A drone's battery hatch must keep out dust and showers. This seal lies between the shut hatch and a ledge round its opening.

- Opening, in mm: corners (−218, 0), (220, 0), (105, −295), (−218, −295), each rounded at 35. The hinge is along y = 0.
- The ledge reaches 12 mm inward from the opening's sides. Along the hinge, for 297 mm, it is only 6 mm wide.
- The hatch's edge lies 1.5 mm inside the opening.
- With the hatch shut, 1.0 mm remains between ledge and hatch.
- Two hand-turned latches close the hatch, so the seal must give easily and spring back after each opening.
- The seal stays on the ledge when the hatch opens.
- 20 are needed a year.

The gap of 1.0 mm sets the thickness. A soft foam 1.5 mm thick is squeezed by a third, which closes small waves in the sheet without much force on two latches.

The ledge sets the width. At the hinge it is 6 mm wide, and the hatch covers only what lies more than 1.5 mm inside the opening. That leaves 4.5 mm, and I keep this width all round, so that the pressure is even. The outer corners are rounded at 33.5 mm and the inner ones at 29 mm, parallel to the opening.

I cut it as one closed ring. Strips would be cheaper in foam but leave four joints, which is where water gets in. At 20 a year it is laser-cut from sheet with no die, and glued to the ledge.

CAD program (OpenSCAD, mm):

```openscad
// Battery gasket.

$fn = 192;

battery_hatch_corners = [[-218, 0], [220, 0], [105, -295], [-218, -295]];
hatch_r = 35;
hatch_gap = 1.5;
gasket_w = 4.5;
gasket_t = 1.5;
eps = 0.01;

// The rounded hatch outline with each side moved in by gap.
module inset(corners, gap) {
    offset(r = hatch_r - gap)
        offset(delta = -hatch_r)
            polygon(corners);
}

module frame_round(corners, outside, inside, t) {
    difference() {
        linear_extrude(t)
            inset(corners, -outside);
        translate([0, 0, -eps])
            linear_extrude(t + 2 * eps)
                inset(corners, inside);
    }
}

frame_round(battery_hatch_corners, -hatch_gap, hatch_gap + gasket_w, gasket_t);
```
